- Guards the spinning blades of a robotic mower and moves up and down with them.
- Datum: the spindle's axis, at the blades' lower face; heights are upward.
- Blades sweep a 180 mm circle at 2,800 rpm. Their screw heads reach 2.6 mm below the datum.
- It hangs from a motor cup whose floor is at 22.5, by six evenly spaced pilots for 2.9 mm screws on a radius of 41.5, the first 30 degrees from straight ahead.
- Between them lies a rubber flange with a sealing bead and 6.2 mm holes at the screws. It must be held at a gap of 1.2 mm.
- A hub 16 mm across passes through the middle. Its lower flange, 34 mm across, is already in place when the shield goes on. Round it, three motor screws' heads stand 2.2 mm below the cup's floor and reach a radius of 30.8.
- A caster ahead sweeps to within 102 mm of the axis.
- The mower's shell surrounds it. Ahead, the shell's lower edge is at least 210 mm from the axis.
- Grass must reach the blades standing from the front; a 12 mm test finger must not.
- Stones, wet clippings. 30,000 a year.

Polypropylene takes stone hits without cracking and sheds wet clippings, and the shape draws straight down, so the shield is injection moulded. Its skirt has an outside radius of 97 mm, 5 mm short of the caster's sweep, and its inner face clears the blades' tips by about 4.5 mm. It ends 4 mm below the blades, so the screw heads are covered too.

A closed skirt would press the grass flat before the blades reach it. The front is therefore a comb: eleven slots at 9 degrees, 9 mm wide at the mouth, 7 at the top and 13 high. The comb alone does not stop the 12 mm finger: its tip tapers and enters the slots, with the blades only 7 mm behind the skirt's outside, and the whole finger fits under the skirt's edge. The mower's shell keeps it off. Ahead, the shell's edge is at least 210 mm from the axis, so 120 mm outside the blades' circle, and the finger is 80 mm long.

The roof is 2.5 mm thick and slopes down to the skirt through a rounded corner. Six bosses, 1.2 mm high, pass through the holes in the rubber flange and seat on the cup. They set the gap, so tightening the screws squeezes only the flange's bead.

The model, in CadQuery:

```python
"""Blade shield. Its skirt reaches below the blades; the front of it is a comb.

z is up from the lawn at a cut of 40 mm, so the datum, the blades' lower face, is at z = 40; x points forward.
"""

import cadquery as cq

SMALL_HOLE = 3.4
SEAT_FLOOR = 2.5
CUT_Z = 40
CUP_Z = 62.5
SHIELD_R, SHIELD_SCREW_R, SHIELD_SCREWS, SHIELD_Z = 97, 41.5, 6, CUT_Z - 4
COMB_SLOTS, COMB_ANGLE, COMB_SLOT = 11, 9, (9, 13)  # they let the grass in standing
FLANGE = 1.2


SHIELD_TOP = CUP_Z - FLANGE
SHIELD_OUTSIDE = [(50, SHIELD_TOP, 20), (SHIELD_R - 1, SHIELD_TOP - 6, 6), (SHIELD_R, SHIELD_Z)]

top, t, (slot, height) = SHIELD_TOP, SEAT_FLOOR, COMB_SLOT

# Half a section (r, z, radius), to be turned about z
corners = [
    (32, top),
    *SHIELD_OUTSIDE,
    (SHIELD_R - t + 0.3, SHIELD_Z),
    (SHIELD_R - 1 - t, top - 5.7 - t, 3.4),
    (50, top - t, 17),
    (32, top - t),
]
section = cq.Sketch().polygon([c[:2] for c in [*corners, corners[0]]])
for corner in corners:
    if len(corner) > 2:
        section = section.reset().vertices(cq.NearestToPointSelector((corner[0], corner[1], 0))).fillet(corner[2])
section = section.reset()

shield = cq.Workplane("XZ").placeSketch(section).revolve(360, (0, 0, 0), (0, 1, 0))

# The comb
comb_slot = (
    cq.Workplane("YZ")
    .workplane(offset=SHIELD_R - 6)
    .polyline([
        (slot / 2, SHIELD_Z),
        (slot / 2 - 1, SHIELD_Z + height),
        (1 - slot / 2, SHIELD_Z + height),
        (-slot / 2, SHIELD_Z),
    ])
    .close()
    .extrude(8)
    .edges("|X")
    .edges(">Z")
    .fillet(3)
)
for k in range(COMB_SLOTS):
    angle = COMB_ANGLE * (k - (COMB_SLOTS - 1) / 2)
    shield = shield.cut(comb_slot.rotate((0, 0, 0), (0, 0, 1), angle))

# Screw bosses and their holes
screws = cq.Workplane("XY", origin=(0, 0, CUP_Z)).polarArray(SHIELD_SCREW_R, 180 / SHIELD_SCREWS, 360, SHIELD_SCREWS)
shield = shield.union(screws.circle(6 / 2).extrude(-FLANGE))
shield = shield.cut(screws.circle(SMALL_HOLE / 2).extrude(-(FLANGE + t), combine=False))

result = shield
```
